- Closes the slot through which a round cable leaves a motor's end bracket, and guards the jacket at the edge.
- Datum: the stator face, which closes the slot's open end.
- Slot: 9.5 mm long, 9.0 mm wide at the datum and 8.0 mm at its end. Each side has a groove 1 mm deep, 1.2 mm wide at the datum and 0.8 mm at the end. The wall is 2.7 mm thick.
- Cable: 5.2 mm across, its centre 5.7 mm from the datum.
- A metal anchor crimped on the cable takes all pull. Its barrel, 5.4 mm outside and flared to 6.1 mm at the root, sticks into this part from inside and ends 0.2 mm below the wall's outer face.
- Slid in from the datum with the cable fitted. Indoors, some oil; 4,000 a year.

It has to squeeze into a tapered metal slot and round a cable, so I make it of NBR, which stands oil, and compression mould it.

The block is 3 mm thick and 9.5 mm long. Its sides taper by 2°, from 8.8 to 8.2 mm, less than the slot's. It therefore starts with 0.1 mm of play a side and ends squeezed by as much, which holds it without glue.

A 1 mm square ridge on each side runs in the groove and keeps the block from being pushed through the wall. The ridges' leading ends are pointed, so they find the grooves while the cable hangs on.

Inside, a stepped hole follows the anchor: 6.1 mm at the flare, then 5.3 mm, slightly tight on the barrel. The last 1.5 mm is 4.9 mm wide and seals on the 5.2 mm jacket. A collar, 7.4 mm across and 1.2 mm high with a rounded rim, gives that seal its length and softens the bend.

CAD program (FreeCAD, mm):

```python
"""Cable outlet. The cable runs along y; z = 0 lies against the stator. The anchor's barrel sticks in it from inside."""

import math
import FreeCAD as App
import Part
from FreeCAD import Vector

FRAME = 60
STOCK = 0.4  # on machined faces
CORE_DRAFT = 2
BRACKET_WALL = 2.7
OUTLET_W, OUTLET_L, OUTLET_T = 8.5, 9.5, 3
OUTLET_TAPER = 2  # of its sides, to suit a slot that the die can shut in
CABLE_H = 5.7  # from the stator
OUTLET_RIDGE, OUTLET_LEAD_IN = 1, 0.35  # square, on each side, with a pointed end; it keeps the outlet in its slot
OUTLET_BORE = 4.9  # seals on the jacket
OUTLET_COLLAR_D, OUTLET_COLLAR_H = 7.4, 1.2
ANCHOR_D = 11
ANCHOR_L = 2.8
ANCHOR_BARREL, ANCHOR_BORE, ANCHOR_CRIMP = 6.1, 5.3, 4.5  # the barrel is crimped into the jacket


def slope(angle):
    return math.tan(math.radians(angle))


def widened(diameter, depth, angle):
    return diameter + 2 * depth * slope(angle)


def core_pin(*corners):
    """A hole with flat ends, from its (diameter, y) corners."""
    points = [(0, corners[0][1]), *corners, (0, corners[-1][1]), (0, corners[0][1])]
    section = Part.Face(Part.makePolygon([Vector(d / 2, y, CABLE_H) for d, y in points]))
    return section.revolve(Vector(0, 0, CABLE_H), Vector(0, 1, 0), 360)


def tapered_plate(wide, thickness):
    """A plate about the middle of the outlet's thickness, from its width at the stator."""
    bottom, top = wide / 2, widened(wide, -OUTLET_L, OUTLET_TAPER) / 2
    corners = [(-bottom, 0), (bottom, 0), (top, OUTLET_L), (-top, OUTLET_L), (-bottom, 0)]
    section = Part.Face(Part.makePolygon([Vector(x, -thickness / 2, z) for x, z in corners]))
    return section.extrude(Vector(0, thickness, 0))


OUTLET_Y = (FRAME - OUTLET_T) / 2
ANCHOR_Y = FRAME / 2 - BRACKET_WALL - (STOCK + CABLE_H + ANCHOR_D / 2) * slope(CORE_DRAFT)


def barrel_outside(bore):
    """The anchor's barrel keeps its section where it is crimped."""
    return math.sqrt(bore**2 + ANCHOR_BARREL**2 - ANCHOR_BORE**2)


mouth, socket, end = -OUTLET_T / 2, barrel_outside(ANCHOR_CRIMP) - 0.1, ANCHOR_Y + ANCHOR_L - OUTLET_Y

wide = widened(OUTLET_W, OUTLET_L / 2, OUTLET_TAPER)
outlet = tapered_plate(wide, OUTLET_T).fuse(tapered_plate(wide + 2 * OUTLET_RIDGE, OUTLET_RIDGE)).removeSplitter()

tips = [
    e for e in outlet.Edges
    if e.BoundBox.ZMin > OUTLET_L - 0.01 and abs(e.CenterOfMass.x) > (OUTLET_W + OUTLET_RIDGE / 2) / 2
]
outlet = outlet.makeChamfer(OUTLET_LEAD_IN, tips)

collar = Part.makeCylinder(OUTLET_COLLAR_D / 2, OUTLET_COLLAR_H, Vector(0, OUTLET_T / 2, CABLE_H), Vector(0, 1, 0))
outlet = outlet.fuse(collar).removeSplitter()
rim = [e for e in outlet.Edges if e.CenterOfMass.y > OUTLET_T / 2 + OUTLET_COLLAR_H - 0.01]
outlet = outlet.makeFillet(0.6, rim)

outlet = outlet.cut(
    core_pin((ANCHOR_BARREL, mouth), (socket, mouth + 0.8), (socket, end), (OUTLET_BORE, end), (OUTLET_BORE, OUTLET_T))
)

result = outlet
Part.show(result)
```
